- Purpose: cover the top and bottom faces of a heated steel block, to keep fingers and heat apart. One design serves both faces, so 1,000 a year are needed.
- Datum: the axis of a vertical fitting brazed through the block; x points to the instrument.
- Block: 32 mm wide, starting at x = −18.
- Below the block the fitting has a round neck, 16 mm in diameter and 8 mm long. Under that is a hexagon 22 mm across flats. The pad goes on after brazing.
- Above the block only a slim nipple, about 6 mm across, stands up.
- A sheet hood surrounds the block. Its inner faces are at x = −20.5 and 18.5 mm to each side, and its top rests on the upper pad, 3 mm above the block. The instrument's front plate is at x = 14.
- The block reaches 200 °C.

At 200 °C most rubbers fail, but silicone lasts. A flat pad, laser-cut from 3 mm sheet, needs no mould and fills the gap under the hood.

The pad keeps fingers off bare steel, but it doesn't prevent a burn. Silicone conducts about 0.25 W/m·K, so 3 mm of it resists heat by 0.012 m²·K/W, against about 0.1 for the still air outside. In a 20 °C room the lower pad's outer face settles at 20 + 180 × 0.1 / 0.112 = 181 °C, and the hood gets hot too. No pad that fits here is thick enough to cure that. So I ask the hood's designer for a hot-surface sign on the hood's front face: a triangle with 15 mm sides, 13 mm high, on a label that lasts at 200 °C. I ask the writer of the instructions to have the block cool below 50 °C before anyone touches it, the pads, the fitting or the hood. Neither changes the pad's shape.

The lower pad is the hard one to fit. The brazed block is above the neck and a 22 mm hexagon is below it, so a closed ring would have to stretch by over half to go on. I open the pad on the instrument side with a slot 13 mm wide. The silicone stretches over the 16 mm neck and closes behind it. The hole is 15.6 mm, so it grips lightly.

The same pad drops over the slim nipple on top. Its hole is oversize there, but one pattern serves both places.

The outline is 30 × 32 mm, matching the block's width, with 2 mm corners. It clears the hood by 2.5 mm at the front and sides, and stops 2 mm short of the front plate.

CAD program (CadQuery, mm):

```python
"""Mount pad."""

import cadquery as cq

MOUNT_NOSE = -18
MOUNT_W = 32
NECK_D = 16
PAD_T = 3

neck = cq.Workplane("XY").circle((NECK_D - 0.4) / 2).extrude(PAD_T)
slot = cq.Workplane("XY").box(12, NECK_D - 3, PAD_T, centered=(False, True, False))

pad = (
    cq.Workplane("XY", origin=(MOUNT_NOSE, 0, 0))
    .box(12 - MOUNT_NOSE, MOUNT_W, PAD_T, centered=(False, True, False))
    .edges("|Z")
    .fillet(2)
    .cut(neck)
    .cut(slot)
)

result = pad
```
